A stabilised camera hangs under the frame of a cable dolly. This part joins the frame's two side plates at their feet and carries the camera mount.

Take the centre of the mount's flat top face as the datum, with x along the frame.

- The side plates are 6 mm thick and stand 58 mm apart, inside to inside. Each has two 7 mm holes at x = ±62 mm, 13 mm above the datum, for M5 screws from outside. The part must locate itself in these holes.
- The mount is 58 mm long and 52 mm wide, and bolts up from below. Its four M5 threads lie at x = ±20 mm, 11 mm either side of the centreline. Their screws go in from above.
- Room above the datum face: 26 mm.
- Load: 12 kg hanging, with shocks to 350 N.
- Outdoor use. Keep it light. 20 a year.

The load enters near the middle and leaves at four points on the sides, so I want a thin floor with a deep rib at each end. I mill it from 6061 aluminium, 138 × 58 mm. The floor is 6 mm thick and the ribs are 20 mm high.

Each rib has two 6.9 mm spigots, 3 mm long, which locate in the 7 mm holes. M5 threads run 12 mm deep from their ends. Between those threads the ribs are hollowed to a 4 mm end wall.

Three pockets leave 2.5 mm of floor, and pass between the mount's screws so that the heads sit on full thickness. At 350 N the bending moment is 175 N × 42 mm = 7.4 N m. The pocketed section then sees about 73 MPa, even without help from the mount bolted under it. The top stays open for a hex key.

The part in OpenSCAD (millimetres):

```openscad
// Bottom plate. x runs along the frame and z up; the origin lies 135 mm above the centre of the mount's top face.

$fn = 96;
eps = 0.01;

M5 = 5;
M5_PITCH = 0.8;
M5_CLEAR = 5.5;
GAP = 58;
FOOT_SCREW = [62, -122];
FRAME_THREAD = 12;
SPIGOT = [6.9, 3];
BOTTOM_PLATE_X = 69;
BOTTOM_PLATE_Z = [-135, -129];
RIB_W = 14;
RIB_TOP = -115;
CHAMFER = 3;
ADAPTER_SCREWS = [for (x = [-20, 20], y = [-11, 11]) [x, y]];
FLOOR_POCKET = [22, 46, 3.5];
FLOOR_POCKET_X = 41;
RIB_POCKET = [10, 30];
POCKET_R = 8.2;

low = BOTTOM_PLATE_Z[0];
high = BOTTOM_PLATE_Z[1];

module block(size, z0, z1, r = 0) {
    translate([0, 0, z0])
        linear_extrude(z1 - z0)
            offset(r = r)
                square([size[0] - 2 * r, size[1] - 2 * r], center = true);
}

// Blind threads that go down from z = 0, with the tap drill two pitches deeper.
module tapped(size, pitch, depth) {
    translate([0, 0, -depth])
        cylinder(d = size, h = depth + eps);
    translate([0, 0, -depth - 2 * pitch])
        cylinder(d = size - pitch, h = depth + 2 * pitch + eps);
}

module chamfered_block() {
    height = RIB_TOP - low;
    translate([0, 0, (low + RIB_TOP) / 2])
        rotate([90, 0, 0])
            linear_extrude(GAP, center = true)
                hull() {
                    square([2 * BOTTOM_PLATE_X, height - 2 * CHAMFER], center = true);
                    square([2 * (BOTTOM_PLATE_X - CHAMFER), height], center = true);
                }
}

// Places children at the foot screws, with z pointing out of the plate's sides.
module at_feet() {
    for (x = [-1, 1], y = [-1, 1])
        translate([x * FOOT_SCREW[0], y * GAP / 2, FOOT_SCREW[1]])
            rotate([-90 * y, 0, 0])
                children();
}

difference() {
    union() {
        chamfered_block();
        at_feet()
            translate([0, 0, -1])
                cylinder(d = SPIGOT[0], h = SPIGOT[1] + 1);
    }

    block([2 * FOOT_SCREW[0] - RIB_W, GAP + 2 * eps], high, RIB_TOP + eps);

    for (x = [-FLOOR_POCKET_X, 0, FLOOR_POCKET_X])
        translate([x, 0, 0])
            block(FLOOR_POCKET, high - FLOOR_POCKET[2], high + eps, POCKET_R);

    block([2 * (FOOT_SCREW[0] + RIB_POCKET[0]) - RIB_W, RIB_POCKET[1]], high, RIB_TOP + eps, POCKET_R);

    for (p = ADAPTER_SCREWS)
        translate([p[0], p[1], low - eps])
            cylinder(d = M5_CLEAR, h = high - low + 2 * eps);

    at_feet()
        translate([0, 0, SPIGOT[1]])
            tapped(M5, M5_PITCH, FRAME_THREAD);
}
```
